This is the hard core of a soft pivot on a drone's camera mount. An M4 screw clamps it against a flat side arm, and the arm then swings on rubber.

- Around it sit two gel bushes with a 5.75 mm free bore. They are pressed into an 8 mm wide bracket from both sides, and each has a lip 1.5 mm thick and 13 mm across.
- The side arm's inner face is 5.8 mm beyond the outer lip.
- At the inner lip, a 12 mm washer and a nut close the stack.
- Tightening the screw must not squeeze the gel, whose softness sets the isolation. Expect 1.9 kN of clamp force.
- The sleeve is pushed in from outside, without tearing the gel.
- Needed: 120 a year. It works outdoors.

The screw's force has to pass through metal alone. Bracket and lips together are 8 + 2 × 1.5 = 11 mm, so the sleeve's body is 11 mm long. Washer and flange then just touch the lips, however tight the nut is.

The body is 6 mm in diameter, which stretches the gel bore by 0.25 mm so that it grips. A 4.2 mm bore passes the M4 screw. The remaining ring is π/4 × (6² - 4.2²) = 14.4 mm², and 1.9 kN puts 132 MPa on it. The chamfered end that meets the washer is only 5.4 mm across: π/4 × (5.4² - 4.2²) = 9.05 mm², so 210 MPa. That suits 7075-T6, which yields near 500 MPa, and rules out a plastic spacer.

Beyond the outer lip the sleeve widens into a flange, 12 mm across and 5.8 mm thick. It fills the distance to the side arm, gives the arm a broad face to bear on, and holds the bushes in from that side. As one turned piece it saves a loose spacer. The free end has a 0.3 mm chamfer to lead it through the gel.

The model, in build123d:

```python
"""Front sleeve."""

from build123d import *

WASHER_T = 0.8
LUG_X = 41.5
LUG_W = 8
BUSH_LIP = 1.5
PIVOT_D = 6
PIVOT_BORE = 4.2
PIVOT_FLANGE_D = 12
SIDE_T = 4
PLATFORM_W = 96
BUSH_IN, BUSH_OUT = LUG_X - LUG_W / 2 - BUSH_LIP, LUG_X + LUG_W / 2 + BUSH_LIP
RAIL_X = PLATFORM_W / 2
STAY_X = RAIL_X + SIDE_T + WASHER_T
UP = (Align.CENTER, Align.CENTER, Align.MIN)
DOWN = (Align.CENTER, Align.CENTER, Align.MAX)
flange = STAY_X - BUSH_OUT

with BuildPart() as sleeve:
    Cylinder(PIVOT_D / 2, BUSH_OUT - BUSH_IN, align=UP)
    chamfer(sleeve.edges().group_by(Axis.Z)[-1], 0.3)
    Cylinder(PIVOT_FLANGE_D / 2, flange, align=DOWN)
    Hole(PIVOT_BORE / 2)

result = sleeve.part
```
